This plate lies on the four arm roots of a small quadcopter and carries everything above them. Datum: its centre, x to the tail.

1. Arms run out at 45 degrees, 13 mm wide at the root. An M3 screw, 36.5 mm out on each, locates arm to plate.
2. M3 press nuts with 4.2 mm shanks sit on a 30.5 mm square.
3. Posts of 5 mm stand at (-44.5, ±16.5) and (27.5, ±11), with M3 screws from below.
4. Two upright camera plates have tabs 5 x 2 mm at (-35.5, ±10.5), which must not rock fore and aft.
5. A capacitor, 10 mm thick, lies on top from x = 28 to 48. A radio board, 19 x 34 mm, hangs below, centred at x = 48.5. Both are held by ties 2.5 x 1 mm. The board's wires rise at x = 52, y = 0.
6. Each arm brings 13 N, acting 140 mm from the centre.
7. 2,000 a year.

Everything here is a hole position in one plane, so I rout the plate from 2.5 mm phenolic laminate, which also insulates under the boards. Ears follow the arms to 41.5 mm from the centre, 5 mm past the outer screws. Those four holes are 3.05 mm, to locate the arms; the post holes are 3.2 mm.

Between the ears the plate draws in to 35 mm. At the nose it spreads to 42 mm, to put 4.5 mm of radius round each front post. The camera slots are 5.05 x 2.1 mm. Their corners are relieved sideways, so the short ends stay flat and bear on the tabs.

The tail is 32 mm wide and ends at x = 53.5. Two pairs of 5 x 2.5 mm slots take the ties. A notch of 4 mm radius in its end lets the radio board's wires rise without a separate hole. There is also a 12 mm hole in the middle.

CAD program (CadQuery, mm):

```python
"""Main plate."""

import math
import cadquery as cq

CENTRE_T = 2.5
PLATE_T = 2
ROOT_W = 13
ARM_BOLT = 36.5  # outer root screw, along the arm
STACK = 30.5  # M3 board pattern; its screws are also the inner root screws
M3_CLEAR = 3.2
PRESS_NUT_HOLE = 4.2
M3_CLOSE = 3.05  # in arms and main plate, so that the root screws are the arms' dowels
EAR_REACH, EAR_R = 41.5, 4  # the centre plates' ears over the arm roots
WAIST, WAIST_R = 17.5, 8
CENTRE_HOLE = 12
FRONT_POST, REAR_POST = (-44.5, 16.5), (27.5, 11)
FRONT_EAR_R = 4.5
TAIL_LOBE, TAIL_LOBE_R = (47, 9.5), 6.5
TAIL_SLOTS, TAIL_SLOT_Y, TAIL_SLOT = (35, 44), 10.5, (5, 2.5)
CAMERA_W = 19
TAB_X, TAB_L, TAB_PLAY, TAB_RELIEF = -35.5, 5, (0.05, 0.1), 0.8  # play along and across
STACK_HOLES = [(x * STACK / 2, y * STACK / 2) for x, y in ((1, 1), (-1, 1), (-1, -1), (1, -1))]
POSTS = [(x, side * y) for x, y in (FRONT_POST, REAR_POST) for side in (-1, 1)]
TAB_SLOTS = [(TAB_X, side * (CAMERA_W + PLATE_T) / 2) for side in (-1, 1)]


def turned(x, y, angle):
    c, s = math.cos(math.radians(angle)), math.sin(math.radians(angle))
    return x * c - y * s, x * s + y * c


def outline(rounds):
    """A closed wire, anticlockwise, of arcs (x, y, r) and the tangents between them; a negative r is a hollow."""
    normals = []
    for (x0, y0, r0), (x1, y1, r1) in zip(rounds, rounds[1:] + rounds[:1]):
        angle = math.atan2(y1 - y0, x1 - x0) - math.acos((r0 - r1) / math.hypot(x1 - x0, y1 - y0))
        normals.append((math.cos(angle), math.sin(angle)))

    def touch(k, normal):
        x, y, r = rounds[k]
        return x + normal[0] * r, y + normal[1] * r

    wire = cq.Workplane("XY").moveTo(*touch(-1, normals[-1]))
    for k in range(len(rounds)):
        before, after = normals[k - 1], normals[k]
        wire = wire.lineTo(*touch(k, before)).tangentArcPoint(touch(k, after), relative=False)
    return wire.close()


def both_sides(half):
    """The rounds of a symmetric outline, from those of its +y half."""
    return half + [(x, -y, r) for x, y, r in reversed(half) if y]


def ear(heading):
    return [(*turned(EAR_REACH - EAR_R, side * (ROOT_W / 2 - EAR_R), heading), EAR_R) for side in (-1, 1)]


def waist(heading):
    across = WAIST + WAIST_R - (ROOT_W / 2 + WAIST_R) * math.sqrt(2)
    return [(*turned(WAIST + WAIST_R, side * across, heading), -WAIST_R) for side in (-1, 1)]


def tab_slot():
    """The corners are relieved to the sides, so that the ends stay flat and bear on the tab."""
    x, y = (TAB_L + TAB_PLAY[0]) / 2, (PLATE_T + TAB_PLAY[1]) / 2
    r = TAB_RELIEF
    return (
        cq.Workplane("XY")
        .moveTo(x, -y)
        .lineTo(x, y)
        .threePointArc((x - r, y + r), (x - 2 * r, y))
        .lineTo(-x + 2 * r, y)
        .threePointArc((-x + r, y + r), (-x, y))
        .lineTo(-x, -y)
        .threePointArc((-x + r, -y - r), (-x + 2 * r, -y))
        .lineTo(x - 2 * r, -y)
        .threePointArc((x - r, -y - r), (x, -y))
        .close()
        .extrude(CENTRE_T)
    )


tail_side, nose_side = TAIL_LOBE[1] + TAIL_LOBE_R, FRONT_POST[1] + FRONT_EAR_R
plate = (
    outline(both_sides([
        (53.5, 0, -4), (*TAIL_LOBE, TAIL_LOBE_R), (30, tail_side + 2, -2), *ear(45), *waist(90), *ear(135),
        (-34.3, nose_side + 2, -2), (*FRONT_POST, FRONT_EAR_R), (-45, 8, -3)]))
    .extrude(CENTRE_T)
    .faces(">Z").workplane(origin=(0, 0, 0))
    .hole(CENTRE_HOLE)
    .pushPoints(STACK_HOLES).hole(PRESS_NUT_HOLE)
    .pushPoints(POSTS).hole(M3_CLEAR)
    .polarArray(ARM_BOLT, 45, 360, 4).hole(M3_CLOSE)
    .pushPoints([(x, side * TAIL_SLOT_Y) for x in TAIL_SLOTS for side in (-1, 1)])
    .slot2D(*TAIL_SLOT).cutThruAll()
)
for x, y in TAB_SLOTS:
    plate = plate.cut(tab_slot().translate((x, y, 0)))

result = plate
```
